Hold the outer ring of a 40 × 65 × 10 mm crossed roller bearing in the end of a robot's forearm. The ring stands 0.1 mm proud of its 65 mm seat, in a boss 84 mm across that has eight M4 threads, 10.5 deep, on a 74 mm circle; within the bearing turns a shaft with a 47 mm collar on the same side, and the ring's own inner edge is at 52.5 mm. The surrounding drum is 94 mm wide. In a crash the wrist pushes with 2 kN, 72 mm beside the bearing, which tilts it with 144 N m. The hall is dry, and 300 robots are built a year.

The job needs a flat ring that presses on one edge, so it is laser-cut from 3 mm DC01 sheet, tumbled and zinc plated. No machining is needed, because the 0.1 mm by which the bearing stands proud gives the grip.

A 57 mm bore covers the outer 4 mm of the bearing ring. It stays off the ring's inner edge and leaves 5 mm all round the turning collar.

The outside is 83 mm, just inside the boss. Eight holes of 4.5 mm match the threads.

The tilting moment pushes the bearing ring's 65 mm edge against the clamp with up to about 4 × 144 / (8 × 0.065) = 1110 N for each screw. Since the bearing stands proud, the clamp heels on its outer edge, 9 mm from that push and 4.5 mm from the screw, so the worst screw needs 1110 × 9 / 4.5 = 2220 N. An M4 of class 8.8, tightened to about 4 kN, holds that.

The model, in build123d:

```python
"""Bearing clamp."""

import math
from collections import namedtuple
from functools import cache
from build123d import *

CLEAR = {3: 3.4, 4: 4.5, 5: 5.5, 6: 6.6, 8: 9, 10: 11}
Bolts = namedtuple("Bolts", "size pcd count start depth")
TIP_LIP = (57, 3)
CLAMP_BOLTS, CLAMP_OD, CLAMP_T = Bolts(4, 74, 8, 22.5, 10.5), 83, 3
BASE, TOP = (Align.CENTER, Align.CENTER, Align.MIN), (Align.CENTER, Align.CENTER, Align.MAX)


def polar(radius, degrees):
    return radius * math.cos(math.radians(degrees)), radius * math.sin(math.radians(degrees))


def spots(bolts):
    return [polar(bolts.pcd / 2, bolts.start + 360 * k / bolts.count) for k in range(bolts.count)]


def places(plane, points):
    return [plane.location * Pos(u, v) for u, v in points]


def drill(plane, points, diameter, depth):
    with Locations(*places(plane, points)):
        Cylinder(diameter / 2, depth, align=TOP, mode=Mode.SUBTRACT)


@cache
def make_bearing_clamp():
    face = Plane.XY.offset(CLAMP_T)
    with BuildPart() as clamp:
        Cylinder(CLAMP_OD / 2, CLAMP_T, align=BASE)
        drill(face, [(0, 0)], TIP_LIP[0], CLAMP_T)
        drill(face, spots(CLAMP_BOLTS), CLEAR[CLAMP_BOLTS.size], CLAMP_T)
    return clamp.part


result = make_bearing_clamp()
```
